This is one of the two struts that run from a bicycle's rear axle up to the seat lug. Take distances from the axle along the line to the lug, and sideways from the frame's centre plane. At the bottom it fits over a 13.3 mm plug that reaches from 38 to 50 mm, 57.5 mm out. At the top it is brazed to a flat 16 mm pad, 535 mm up, whose face is 17 mm out. A cross bridge is brazed on at 410 mm, 35 mm out, and a 54 mm wide mudguard passes between the pair at 361 to 378 mm. On the right the chain crosses inside the strut at 39 to 49 mm, and its pins reach 47.3 mm out. Each strut carries about 460 N of static compression, more over bumps. It stands in the rain, and the shop can bend and flatten tube but not taper it. Yearly need: 60,000.

A single 16 x 1.2 mm tube of S355 does the whole job. Its 13.6 mm bore leaves 0.15 mm a side on the plug, and 460 N over 56 mm² is only 8 MPa. The bends put the tube up to 7 mm off the straight line between its ends, and 460 N x 7 mm over a section modulus of 192 mm³ adds 17 MPa. That makes 25 MPa against a yield of 355 MPa, so the route matters more than the strength.

The tube rises parallel to the wheel to 75 mm, leans in to 34 mm from the centre plane at 430 mm, then steps in to the pad by 490 mm. At the mudguard's edge this leaves about 3.5 mm, and at the chain 2.2 mm. All bends have a 50 mm radius, about three diameters.

The last 20 mm is pressed flat, 2.4 mm thick and 24.4 mm wide, and its end is rounded. It ends 10 mm past the pad's centre and so covers the pad fully. No separate end fitting is needed.

Flattening closes the top and the plug closes the bottom. A 3 mm hole on the inner side, just above the plug, vents the tube during brazing and drains it later.

The model, in FreeCAD:

```python
"""Seat stay. Its top is pressed flat and rounded, and lies on the seat lug."""

from math import cos, hypot, pi, radians, sin, sqrt, tan

import FreeCAD as App
import Part
from FreeCAD import Vector

WHEEL_R = 357.5
REAR_HALF = 55
PITCH = 12.7
WHEEL_TEETH = 46
SPROCKET_TEETH = 18
RUN_LINKS = 40
DROP = 65
SEAT_ANGLE = 68.5
TOP_Z = 813
TUBE_WALL = 1.2
GAP = 0.05
STAY_PAD = (-14, 17)
STAY_FROM = 38
SEAT_STAY_D = 16
PLUG_L = 12
VENT_D = 3
END_T = 5


def polar(r, angle):
    return r * cos(radians(angle)), r * sin(radians(angle))


def pins(teeth, steps, middle):
    return [polar(PITCH / 2 / sin(pi / teeth), middle + k * 360 / teeth) for k in range(-steps, steps + 1)]


BIG_PINS, SMALL_PINS = pins(WHEEL_TEETH, 12, 0), pins(SPROCKET_TEETH, 4, 180)
CENTRES = sqrt((RUN_LINKS * PITCH) ** 2 - (BIG_PINS[-1][1] - SMALL_PINS[0][1]) ** 2) + SMALL_PINS[0][0] - BIG_PINS[-1][0]
SEAT_L = (TOP_Z - WHEEL_R + DROP) / sin(radians(SEAT_ANGLE))
SEAT_X, SEAT_Z = polar(SEAT_L + STAY_PAD[0], 180 - SEAT_ANGLE)
SEAT_STAY_RUN = (sqrt(CENTRES**2 - DROP**2) + SEAT_X, SEAT_Z - DROP)
END_Y = REAR_HALF + END_T / 2
SEAT_STAY_VENT = Vector(END_Y - SEAT_STAY_D / 2, 0, STAY_FROM + PLUG_L + VENT_D)
FLAT_L, FLAT_Y, SEAT_STAY_TOP, SEAT_STAY_KNEES = 20, STAY_PAD[1] + TUBE_WALL, hypot(*SEAT_STAY_RUN) + 10, [(END_Y, 0, 75), (34, 0, 430)]
FLAT_W = pi * (SEAT_STAY_D - TUBE_WALL) / 2 + TUBE_WALL


def seat_stay_path(top, radius=50):
    points = [(END_Y, 0, STAY_FROM), *SEAT_STAY_KNEES, (FLAT_Y, 0, 490), (FLAT_Y, 0, top)]
    points = [Vector(*p) for p in points]
    edges = []
    start = points[0]
    for before, knee, after in zip(points, points[1:], points[2:]):
        back = (before - knee).normalize()
        ahead = (after - knee).normalize()
        inward = (back + ahead).normalize()
        half = back.getAngle(ahead) / 2
        setback = radius / tan(half)
        arc_start = knee + back * setback
        arc_middle = knee + inward * (radius / sin(half) - radius)
        arc_end = knee + ahead * setback
        edges.append(Part.LineSegment(start, arc_start).toShape())
        edges.append(Part.Arc(arc_start, arc_middle, arc_end).toShape())
        start = arc_end
    edges.append(Part.LineSegment(start, points[-1]).toShape())
    return Part.Wire(edges)


flat = SEAT_STAY_TOP - FLAT_L
neck = flat - 1.2 * SEAT_STAY_D


def slot(length, width, z):
    """Level slot outline, long in y."""
    r = width / 2
    a = length / 2 - r
    p1 = Vector(FLAT_Y - r, -a, z)
    p2 = Vector(FLAT_Y - r, a, z)
    p3 = Vector(FLAT_Y + r, a, z)
    p4 = Vector(FLAT_Y + r, -a, z)
    return Part.Wire([
        Part.LineSegment(p1, p2).toShape(),
        Part.Arc(p2, Vector(FLAT_Y, length / 2, z), p3).toShape(),
        Part.LineSegment(p3, p4).toShape(),
        Part.Arc(p4, Vector(FLAT_Y, -length / 2, z), p1).toShape(),
    ])


def transition(less):
    """From the flat top down to the round tube, smaller all over by less."""
    return Part.makeLoft(
        [
            slot(FLAT_W - less, 2 * TUBE_WALL - less, flat),
            slot(SEAT_STAY_D - less + 0.1, SEAT_STAY_D - less - 0.2, neck),
        ],
        True,
        False,
    )


def sweep(radius, path):
    circle = Part.Circle(Vector(END_Y, 0, STAY_FROM), Vector(0, 0, 1), radius)
    return path.makePipeShell([Part.Wire([circle.toShape()])], True, False)


middle = SEAT_STAY_TOP - FLAT_W / 2
rounding = Part.makeBox(2 * END_Y, 2 * FLAT_W, FLAT_W, Vector(-END_Y, -FLAT_W, middle)).cut(
    Part.makeCylinder(FLAT_W / 2 + GAP, 2 * END_Y, Vector(-END_Y, 0, middle), Vector(1, 0, 0))
)

path = seat_stay_path(neck)
tube = sweep(SEAT_STAY_D / 2, path).cut(sweep(SEAT_STAY_D / 2 - TUBE_WALL, path))

vent = Part.makeCylinder(VENT_D / 2, 4, SEAT_STAY_VENT - Vector(1, 0, 0), Vector(1, 0, 0))

stay = Part.Face(slot(FLAT_W, 2 * TUBE_WALL, flat)).extrude(Vector(0, 0, FLAT_L))
stay = stay.cut(rounding)
stay = stay.fuse(transition(0))
stay = stay.cut(transition(2 * TUBE_WALL - 0.1))
stay = stay.fuse(tube)
stay = stay.cut(vent)

result = stay
Part.show(result)
```
